- Carries the head of a thermocouple on the side of a hot furnace casing.
- Datum: the tube's axis, at the probe's height. The casing's flat side, 1 mm stainless, lies at x −100; y runs along it.
- The probe, 6 in diameter, points at the datum, 22.5° off square to that side, and crosses the sheet near y 41.
- Its head seats 118 from the datum, square to the probe, on two M3 screws 36 apart in height.
- The head must not touch the casing, which runs above 150 °C.
- A thermal cut-out on the same side begins 32 from the probe's height.
- The probe is drawn outward for service, with the bracket in place.
- 80 a year.

The head's seat is tilted 22.5° to the casing, so a strip with one shallow bend gives both planes: a foot flat on the sheet and a leaf square to the probe. The foot is 20 mm long and spot welded to the casing, so no screw tips enter the lining.

The leaf's outer face lies 118 mm from the tube's axis. Measured along the probe, nearly 8 mm of air remain between leaf and casing, and heat reaches the head mainly through the bend.

Stainless of 2 mm gives the M3 threads four pitches. The leaf is 48 mm high, which leaves 6 mm beyond each screw and stays 8 mm short of the cut-out. The probe's hole is 6.5 mm, so it slides out freely. Hole and threads are made after bending, in a jig, because their direction matters more than their place on the blank.

The model, in OpenSCAD:

```openscad
// Probe bracket.

$fn = 96;

SHELL_T = 1;
LINING_W = 198;
COILS = 8;
COIL_ANGLES = [for (k = [0 : COILS - 1]) 180 * (k + 0.5) / COILS];
POCKET_ANGLES = [for (k = [0 : 2 : COILS - 2]) (COIL_ANGLES[k] + COIL_ANGLES[k + 1]) / 2];
PROBE_D = 6;
PROBE_PITCH = 36;
PROBE_HOLE = PROBE_D + 0.5;
PROBE_ANGLE = POCKET_ANGLES[len(POCKET_ANGLES) - 1];
PROBE_SEAT_R = 118;
PROBE_BRACKET_H = 48;
PROBE_BRACKET_TIP = 12;
PROBE_BRACKET_FOOT = 20;
CASING_X = LINING_W / 2 + SHELL_T;
ANGLE_T = 2;

eps = 0.01;
BEND_STEPS = 8;

function polar(r, angle) = [r * cos(angle), r * sin(angle)];

function reversed(points) = [for (i = [len(points) - 1 : -1 : 0]) points[i]];

// From the tube's axis toward the probe's head, and along the leaf toward the foot.
out = polar(1, PROBE_ANGLE);
along = [out[1], -out[0]];

heel = (PROBE_SEAT_R - ANGLE_T + CASING_X * out[0]) / out[1] + PROBE_BRACKET_FOOT;

// Heel, bend and tip of the face that lies at x and at the radius r.
function face(x, r, radius) =
    let (
        cx = x - radius,
        centre = [cx, (r + radius - cx * out[0]) / out[1]]
    )
    concat(
        [[x, heel]],
        [for (i = [0 : BEND_STEPS]) centre + polar(radius, (PROBE_ANGLE - 180) * i / BEND_STEPS)],
        [out * r - along * PROBE_BRACKET_TIP]
    );

// A hole through the leaf, square to it, at the height z.
module leaf_hole(d, z = 0) {
    rotate([0, 0, PROBE_ANGLE])
        translate([PROBE_SEAT_R - ANGLE_T - eps, 0, z])
            rotate([0, 90, 0])
                cylinder(d = d, h = ANGLE_T + 2 * eps);
}

// Its foot is spot welded to the casing's side; its leaf stands square to the probe,
// and keeps the probe's head off the hot sheet.
module probe_bracket() {
    t = ANGLE_T;
    difference() {
        linear_extrude(height = PROBE_BRACKET_H, center = true)
            polygon(concat(
                face(-CASING_X, PROBE_SEAT_R - t, 2 * t),
                reversed(face(-CASING_X - t, PROBE_SEAT_R, t))
            ));
        leaf_hole(PROBE_HOLE);
        for (z = [-PROBE_PITCH / 2, PROBE_PITCH / 2])
            leaf_hole(3, z);
    }
}

probe_bracket();
```
